This is the turning outer shell of a flat, direct-drive rotor motor. It carries the magnets round a fixed stator, and the propeller stands on it. Heights are from the top face of the shaft's flange, upward positive.

- Shaft: flange 30 mm across, pilot 10.03 mm where the shell is pressed on and 9.9 mm above it, four M3 threads on a 20 mm circle, and, midway between two of them, a 2 mm pin 10 mm off the axis that stands 3 mm proud.
- Magnet ring: 103 mm outside, 97 mm bore, from −12.5 to −3.5.
- Stator: 96 mm across; windings reach −2.5.
- Fixed base below: 102 mm across, top at −14.5.
- Propeller: hub 34 mm, same pilot and screws.
- At standstill a driver must reach a 7 mm screw head below, 29.5 mm off the axis.
- Torque 3.8 N m peak, speed up to 4,500 rpm.
- Cooling air must pass through.
- 240 a year.

The air gap is only 0.5 mm, so the magnets must run true to the shaft. That calls for a turned part, with magnet seat and shaft bore cut in one chucking. I use 6061-T6, anodised.

The magnet seat is 103.05 mm, which leaves room for glue, and a shoulder at −3.5 sets the ring's height. The outside is 106 mm, a wall of about 1.5 mm. The lower edge ends 0.6 mm above the base.

The roof is 3.5 mm thick under the propeller and thins to 1.5 mm at the rim. Propeller and flange clamp its middle, so thrust goes straight into the shaft and not through the spokes.

Six windows between radii of 25 and 46 mm let air and the driver through. The spokes are 5 mm wide. At their outer ends each takes 3.8 / 0.046 / 6 = 14 N, or about 19 MPa in bending.

CAD program (build123d, mm):

```python
"""Motor bell. The top face of the shaft's flange, from which the brief counts heights, is at z = 21.5."""

from functools import cache
from math import cos, radians, sin
from build123d import *

UP = (0, 0, 1)
CLEAR = {3: 3.4, 4: 4.5, 5: 5.5, 6: 6.6}  # clearance holes, ISO 273 medium
LEAD_IN = 0.4


def ring(count, circle, start=0.0):
    """Points evenly spaced on a pitch circle."""
    return [(circle / 2 * cos(radians(start + 360 * k / count)), circle / 2 * sin(radians(start + 360 * k / count))) for k in range(count)]


MOTOR_D = 106
SPOKES, SPOKE_W, WINDOW_IN, WINDOW_OUT, WINDOW_R = 6, 5, 25, 46, 3.5
MAGNET_D = 103
MAGNET_Z = 9
MAGNET_H = 9
BELL_Z, BELL_BORE, BELL_ROOF, BELL_RIM, BELL_TOP, BELL_BOSS = 7.6, 100, 21.5, 23, 25, 36
BELL_PIN_AT = (10, 0)
BELL_PIN_D = 2
GLUE_GAP = 0.05
PROP_PILOT = 10
PROP_SCREWS = ring(4, 20, 45)


def holes(d, points, z=0.0, way=UP, depth=None):
    """Holes at (x, y) or (x, y, z), along way; right through unless a depth is given."""
    with Locations(*[Plane(p if len(p) == 3 else (*p, z), z_dir=way) for p in points]):
        Cylinder(d / 2, depth or 2000, align=(Align.CENTER, Align.CENTER, Align.MIN if depth else Align.CENTER), mode=Mode.SUBTRACT)


def outline(points, radius=0.0, plane=Plane.XY):
    with BuildSketch(plane) as sketch:
        with BuildLine():
            Polyline(*points, close=True)
        make_face()
        if radius:
            fillet(sketch.vertices(), radius)
    return sketch.sketch


def turn(profile):
    """Revolves a profile of (radius, z) about Z."""
    revolve(outline(profile, plane=Plane.XZ), Axis.Z)


def windows(inner=WINDOW_IN, outer=WINDOW_OUT, count=SPOKES):
    """The openings between the bell's spokes."""
    with BuildSketch() as sketch:
        Circle(outer)
        Circle(inner, mode=Mode.SUBTRACT)
        with PolarLocations(outer / 2, count, 180 / count):
            Rectangle(outer + 2, SPOKE_W, mode=Mode.SUBTRACT)
        fillet(sketch.vertices(), WINDOW_R)
    return sketch.sketch


def bell_profile():
    seat, rim = (MAGNET_D + GLUE_GAP) / 2, MOTOR_D / 2
    return [(PROP_PILOT / 2, BELL_ROOF), (BELL_BORE / 2, BELL_ROOF), (BELL_BORE / 2, MAGNET_Z + MAGNET_H), (seat, MAGNET_Z + MAGNET_H), (seat, BELL_Z + LEAD_IN),
            (seat + LEAD_IN, BELL_Z), (rim, BELL_Z), (rim, BELL_RIM - 2), (rim - 2, BELL_RIM), (BELL_BOSS / 2, BELL_TOP), (PROP_PILOT / 2, BELL_TOP)]


@cache
def make_motor_bell():
    # With its magnets and shaft in, it is balanced to G2.5 by dabs of epoxy
    with BuildPart() as bell:
        turn(bell_profile())
        extrude(windows(), BELL_TOP, mode=Mode.SUBTRACT)
        holes(CLEAR[3], PROP_SCREWS)
        holes(BELL_PIN_D + 0.1, [BELL_PIN_AT])
    return bell.part


result = make_motor_bell()
```
